- Lower half of a turning sensor head on a drone's roof; it passes the drive's turn to the head.
- Datum: pan axis at the head's underside; nose −y; mm.
- Shaft: comes up from a shoulder, 5.7 across, at z 0. It is 5 across there, with a flat 2.1 from the axis toward +x; the round and the flat both taper inward by 0.5° going up. A clip, 9 across, locks at z 6.6. No backlash is allowed here.
- Below: a fixed collar, 17.8 across, 0.15 under the head, with an index mark at its back.
- Sensor board: underside z 11.2, 1.4 mm screws at (±6.4, 8.2).
- Hood: 21.4 wide, y −14 to 16.5, lower edge z 8, rounded by 3. A 1.4 mm screw on each side at z 13.5: y −11.2 on +x, y 13.7 on −x.
- Side plates on the hood: 15 wide, centred, from z 11.7 up.
- Torque up to 6 mN m, 180° each way. 60,000 a year.

Backlash is the hard part. A moulded bore needs some room to go over the shaft, and that room would let the head rattle. So the hub has 0.1 mm of play on its round side and two thin crush ribs opposite the flat. They press the shaft onto the hub's flat by 0.04 mm as the cradle is pushed on. The hub ends at z 6.6, where the clip lands on it.

Above a 16.4 mm neck, the body is a trough with two side rails that rise to z 16.2. The hood lies in it with 0.1 mm of room. Each rail has a sunk seat for a hood screw and a notch for the side plate.

Two bosses carry the sensor board at z 11.2. A small rib at the back of the neck lines up with the collar's mark, so the assembler can see the centre position.

It is moulded in ABS. The neck and the trough's floor are hollowed to keep the turning mass low, and a slide forms the screw seat in each rail.

The model, in build123d:

```python
"""Head cradle."""

import math
from functools import cache
from typing import NamedTuple
from build123d import *

WALL = 1.1
DRAFT, FINE_DRAFT = 1.0, 0.5
GAP = 0.1  # on each side of covers, inserts and pegs
LEAD_IN = 0.3


class Tapping(NamedTuple):
    d: float
    length: float
    head: float
    head_h: float
    pilot: float
    clear: float
    boss: float


SMALL_SCREW = Tapping(1.4, 5, 2.7, 1.15, 1.1, 1.7, 3.3)
STUB_D = 5
STUB_FLAT = 2.1
STUB_H = 6.6
HUB_RIB_D, HUB_RIB_ANGLE, HUB_CRUSH = 0.8, 130, 0.04  # two crush ribs press the stub onto the hub's flat, so the head has no backlash
NECK_D = 16.4
NECK_H = 5.1
HEAD_Y = (-14, 16.5)
CRADLE_X, CRADLE_TOP, CRADLE_R = 13.2, 16.2, 5.5
HOOD_X, HOOD_Z, HOOD_R = 10.7, (8, 22.5), 3
PLATE_X = 14.1
PLATE_Y = 7.5
PLATE_Z = (11.7, 19.8)
SENSOR_SCREW, SENSOR_Z = (6.4, 8.2), 11.2
HOOD_SCREWS, HOOD_SCREW_Z, HOOD_SEAT_X = {1: -11.2, -1: 13.7}, 13.5, 10.85  # y of the screw through each rail of the cradle
SUB, CLIP = Mode.SUBTRACT, Mode.INTERSECT
FORWARD = Plane.XZ  # x, z; its normal points to the nose
SIDEWAYS = Plane.YZ  # y, z


def slope(angle):
    return math.tan(math.radians(angle))


def polar(r, angle):
    return r * math.cos(math.radians(angle)), r * math.sin(math.radians(angle))


def rect(x0, x1, y0, y1, r=0):
    return [(x0, y0, r), (x1, y0, r), (x1, y1, r), (x0, y1, r)]


def about_y(half):
    return [*half, *((-x, *rest) for x, *rest in reversed(half) if x)]


def pair(at):
    return [at, (-at[0], *at[1:])]


def sketch(corners, z=0, inset=0, plane=Plane.XY):
    """The face of an outline at height z, with its sides moved in by inset."""
    points = [Vector(*c[:2]) for c in corners]
    sense = math.copysign(1, sum(a.cross(b).Z for a, b in zip(points, points[1:] + points[:1])))
    bends = []
    for k, (point, corner) in enumerate(zip(points, corners)):
        come, go = (point - points[k - 1]).normalized(), (points[(k + 1) % len(points)] - point).normalized()
        turn = math.atan2(come.cross(go).Z, come.dot(go))
        inward = Vector(0, 0, sense).cross(come + go).normalized()
        point += inward * (inset / math.cos(turn / 2))
        convex = math.copysign(1, turn * sense)
        r = max(corner[2] - convex * inset, 0.15) if corner[2:] and corner[2] else 0
        reach, rise = r * math.tan(abs(turn) / 2), r / math.cos(turn / 2) - r
        bends.append((point - come * reach, point + inward * convex * rise, point + go * reach))
    edges = []
    for (start, middle, end), following in zip(bends, bends[1:] + bends[:1]):
        if start != end:
            edges.append(Edge.make_three_point_arc(start, middle, end))
        edges.append(Edge.make_line(end, following[0]))
    return Face(Wire(edges)).moved(plane.offset(z).location)


def pad(corners, z0, z1, draft=0, inset=0, at=None, plane=Plane.XY, mode=Mode.ADD, both=False):
    """Extrudes an outline from z0 to z1, narrowing that way by the draft. It is true to size at z0, or at `at`; both adds its mirror image."""
    way = math.copysign(slope(draft), draft * (z1 - z0))
    start, end = (sketch(corners, z, inset + (z - (z0 if at is None else at)) * way, plane) for z in (z0, z1))
    solid = loft([start, end], ruled=True, mode=Mode.PRIVATE) if draft else extrude(start, z1 - z0, dir=plane.z_dir, mode=Mode.PRIVATE)
    add([solid, solid.mirror(Plane.YZ)] if both else solid, mode=mode)


def turned(profile, places=((0, 0),), plane=Plane.XY, mode=Mode.ADD):
    """Revolves a profile of (radius, z) about the plane's normal, at each of the places."""
    solid = revolve(sketch(profile, plane=Plane.XZ), Axis.Z, mode=Mode.PRIVATE)
    add([solid.moved(plane.location * Location(place)) for place in places], mode=mode)


def post(places, d, z0, z1, draft=FINE_DRAFT, lead=0, plane=Plane.XY, mode=Mode.ADD):
    """Round bosses, d across at z0 and narrowing toward z1, with a chamfer at the tip."""
    r = d / 2 - abs(z1 - z0) * slope(draft)
    tip = [(r, z1 - math.copysign(lead, z1 - z0)), (r - lead, z1)] if lead else [(r, z1)]
    turned([(0, z0), (d / 2, z0), *tip, (0, z1)], places, plane, mode)


def bore(places, d, z0, z1, draft=FINE_DRAFT, lead=0, plane=Plane.XY):
    """Round holes, d across at their mouth z0, with a chamfer there."""
    mouth = [(d / 2 + lead, z0), (d / 2, z0 + math.copysign(lead, z1 - z0))] if lead else [(d / 2, z0)]
    turned([(0, z0), *mouth, (d / 2 - abs(z1 - z0) * slope(draft), z1), (0, z1)], places, plane, SUB)


def screw_boss(places, screw, face, root, grip=WALL, plane=Plane.XY):
    """Bosses from root to face, cored for a screw that has first passed through grip."""
    way = math.copysign(1, root - face)
    post(places, screw.boss + 2 * abs(root - face) * slope(DRAFT), root, face, DRAFT, plane=plane)
    bore(places, screw.pilot, face, face + way * (screw.length - grip + 0.5), 0, 0.15, plane)


def index_rib(r0, r1, z0, z1):
    """At the back of the neck. It is in line with the collar's mark when the head is centred."""
    loft([sketch(about_y([(0.9, r - 0.7), (0.3, r + 0.4)]), z) for r, z in ((r0, z0), (r1, z1))], ruled=True)


@cache
def cradle_room():
    """The bed of the hood, the notches for the side plates and the hollow of the neck."""
    low = HOOD_Z[0]
    with BuildPart() as room:
        pad(about_y([(HOOD_X, low, HOOD_R), (HOOD_X + 0.12, CRADLE_TOP + 2)]), -HEAD_Y[1] - 1, -HEAD_Y[0] + 1, inset=-GAP, plane=FORWARD)
        pad(rect(-HOOD_X + 1.6, HOOD_X - 1.6, HEAD_Y[0] + 1.2, HEAD_Y[1] - 1.2, 1), low + 1, NECK_H + 1.2, DRAFT)
        pad(rect(HOOD_X - 1, PLATE_X, -PLATE_Y, PLATE_Y), PLATE_Z[0] - GAP, CRADLE_TOP + 1, -DRAFT, -GAP, both=True)
        post([(0, 0)], NECK_D - 2.3, low, WALL, DRAFT)
    return room.part


with BuildPart() as cradle:
    pad(about_y([(CRADLE_X - 0.2, NECK_H, CRADLE_R), (CRADLE_X, CRADLE_TOP)]), -HEAD_Y[1] - 1, -HEAD_Y[0] + 1, plane=FORWARD)
    pad(rect(-20, 20, *HEAD_Y), CRADLE_TOP, 0, FINE_DRAFT, mode=CLIP)
    post([(0, 0)], NECK_D, NECK_H + 0.5, 0, DRAFT, 0.3)
    index_rib(NECK_D / 2 - 0.2, NECK_D / 2, 0, NECK_H)
    add(cradle_room(), mode=SUB)
    post([(0, 0)], STUB_D + 2.8, WALL / 2, STUB_H)
    with BuildPart(mode=SUB):
        post([(0, 0)], STUB_D + 2 * GAP, 0, STUB_H)
        pad(rect(STUB_FLAT, STUB_D, -STUB_D, STUB_D), 0, STUB_H, -FINE_DRAFT, mode=SUB)
    rib_r = (STUB_D + HUB_RIB_D) / 2 - STUB_H * slope(FINE_DRAFT) - HUB_CRUSH
    post([polar(rib_r, s * HUB_RIB_ANGLE) for s in (1, -1)], HUB_RIB_D, STUB_H, 0, lead=LEAD_IN)
    screw_boss(pair(SENSOR_SCREW), SMALL_SCREW, SENSOR_Z, NECK_H + 1)
    for s, y in HOOD_SCREWS.items():
        bore([(y, HOOD_SCREW_Z)], SMALL_SCREW.head + 0.3, s * PLATE_X, s * (HOOD_SEAT_X + WALL), 0, plane=SIDEWAYS)
        bore([(y, HOOD_SCREW_Z)], SMALL_SCREW.clear, s * PLATE_X, s * HOOD_X, 0, plane=SIDEWAYS)

result = cradle.part
```
